A worm reducer that tilts a 2 t welding table stands on a welded pedestal beside the frame's side wall. This part is the upright under the pedestal's front edge.

Take the wall's inner face as zero across, and the top of the base members as zero height. The wall is 20 mm mild steel plate. The pedestal's top plate has its underside at 201 mm and reaches 345 mm from the wall. A fore-and-aft web will be welded to this part's rear face, 315 to 335 mm from the wall. The wall's own weld to the base runs along the bottom corner at zero. A welded seam between two base members crosses under this part, 110 mm from the wall.

Gear reaction and weight put up to 18 kN on the front edge, and the gear part of it reverses. The reducer must stay in line with a bearing in the wall, so stiffness counts. 120 a year, painted with the frame.

A flat plate, 345 x 201 mm, fills the space between base, wall and top plate, and supports the top's front edge over its whole width. It is laser-cut from S235, which welds readily to the wall.

Strength doesn't set the thickness: 18 kN over a foot of 333 x 20 mm is under 3 MPa. I use 20 mm for stiffness, and because the side wall is cut from the same plate.

The bottom corner at the wall is cut off by 12 x 12 mm. Without that, the plate would ride on the weld between wall and base and stand off both. All other edges stay straight for fillet welds. The base's seam 110 mm from the wall must be ground flush where the plate stands, before the plate is fitted, or it would ride on that one.

CAD program (FreeCAD, mm):

```python
"""Pedestal front, drawn lying flat: x runs out from the side wall, y up from the base, and z = 0 is the rear face. The cut corner clears the weld between wall and base."""

import FreeCAD as App
import Part
from FreeCAD import Vector

PAD_T = 12
CHANNEL_H = 60
BASE_TOP = PAD_T + CHANNEL_H
WALL_T = 20
WALL_OUT = 510
WALL_IN = WALL_OUT - WALL_T
PEDESTAL_TOP = 295
PEDESTAL_IN = -145
PEDESTAL_T = 22
PEDESTAL_WEB = 20
SNIPE = 12
PEDESTAL_H = PEDESTAL_TOP - PEDESTAL_T - BASE_TOP
PEDESTAL_W = WALL_IN + PEDESTAL_IN

profile = Part.makePolygon([
    Vector(SNIPE, 0, 0),
    Vector(PEDESTAL_W, 0, 0),
    Vector(PEDESTAL_W, PEDESTAL_H, 0),
    Vector(0, PEDESTAL_H, 0),
    Vector(0, SNIPE, 0),
    Vector(SNIPE, 0, 0),
])
front = Part.Face(profile).extrude(Vector(0, 0, PEDESTAL_WEB))

result = front
Part.show(result)
```
